- A crawler's camera body is a steel cylinder of 50 mm diameter lying along the deck, its axis 30 mm above the deck's top. This part props its flank against sideways knocks.
- All distances across are from the body's axis.
- The body's saddle ends at 17 mm; the deck ends at 42.5 mm.
- An upright M5 bolt screws into the deck at 36.5 mm. Its head sits 20 mm above the deck, and a nut 8 mm across flats and 4.7 mm high clamps this part down.
- Load: 150 N sideways from the body.
- It must not mark the body.
- Wet and gritty, 0 to 50 °C.
- 30 a year.

Acetal is softer than the steel body, so it props it without marking it, and it does not corrode. The part is one constant section, milled from plate, with a single drilled hole.

A cheek 24 mm high is hollowed to the body's 25 mm radius and touches it from about 18 mm up. Taking the 150 N at 21 mm, the cheek's 6.5 × 13 mm root sees 150 × 7 / 91.5 = 11 MPa, which is low for acetal.

Behind the cheek the foot drops to 14 mm, so that foot and nut together stay under the bolt's head. The 2.6 mm fillet between them strengthens the root and still clears the nut's corners. The foot reaches out to 42 mm, 5.5 mm past the bolt. To stop the chock tipping, the nut must hold 150 × 21 / 5.5 = 573 N, which an M5 does easily. The 5.5 mm hole lets the chock be pushed up to the body before it is clamped.

The model, in build123d:

```python
"""Chock. It lies against the camera body's flank and takes knocks from the side."""

import math
from build123d import *

CLEAR = {1.6: 1.8, 2: 2.4, 2.5: 2.9, 3: 3.4, 4: 4.5, 5: 5.5}
LUG_PITCH = 19
LUGS_ROUND_WHEEL = 8
BELT_T = 2.4
LUG_H = 3.6
PITCH_R = LUGS_ROUND_WHEEL * LUG_PITCH / math.tau
AXLE_Z = PITCH_R + BELT_T / 2 + LUG_H
PAD_Z = 24
DECK_T = 6
DECK_Z = AXLE_Z + PAD_Z
DECK_TOP = DECK_Z + DECK_T
BOLT_X = 36.5
CHOCK_W, CHOCK_TOE, CHOCK_HEEL, CHOCK_H, CHOCK_CHEEK_X, CHOCK_CHEEK_H = 13, 22, 42, 14, 28.5, 24
CAMERA_Z = DECK_TOP + 30
BODY_R = 25
TOP = (Align.CENTER, Align.CENTER, Align.MAX)


def on_z(z, spots, way=1):
    return [Pos(x, y, z) * Rot(90 - 90 * way, 0, 0) for x, y in spots]


def bored(sites, d, depth, lead=0):
    with Locations(*sites):
        Cylinder(d / 2, depth, align=TOP, mode=Mode.SUBTRACT)
        if lead:
            Cone(d / 2, d / 2 + lead, lead, align=TOP, mode=Mode.SUBTRACT)


with BuildPart() as chock:
    with BuildSketch(Plane.XZ) as side:
        with Locations((CHOCK_TOE, 0)):
            Rectangle(CHOCK_HEEL - CHOCK_TOE, CHOCK_H, align=(Align.MIN, Align.MIN))
            Rectangle(CHOCK_CHEEK_X - CHOCK_TOE, CHOCK_CHEEK_H, align=(Align.MIN, Align.MIN))
        fillet(side.vertices().sort_by_distance((CHOCK_CHEEK_X, CHOCK_H, 0))[0], 2.6)
        with Locations((0, CAMERA_Z - DECK_TOP)):
            Circle(BODY_R, mode=Mode.SUBTRACT)
    extrude(amount=CHOCK_W / 2, both=True)
    bored(on_z(CHOCK_H, [(BOLT_X, 0)]), CLEAR[5], CHOCK_H)

result = chock.part
```
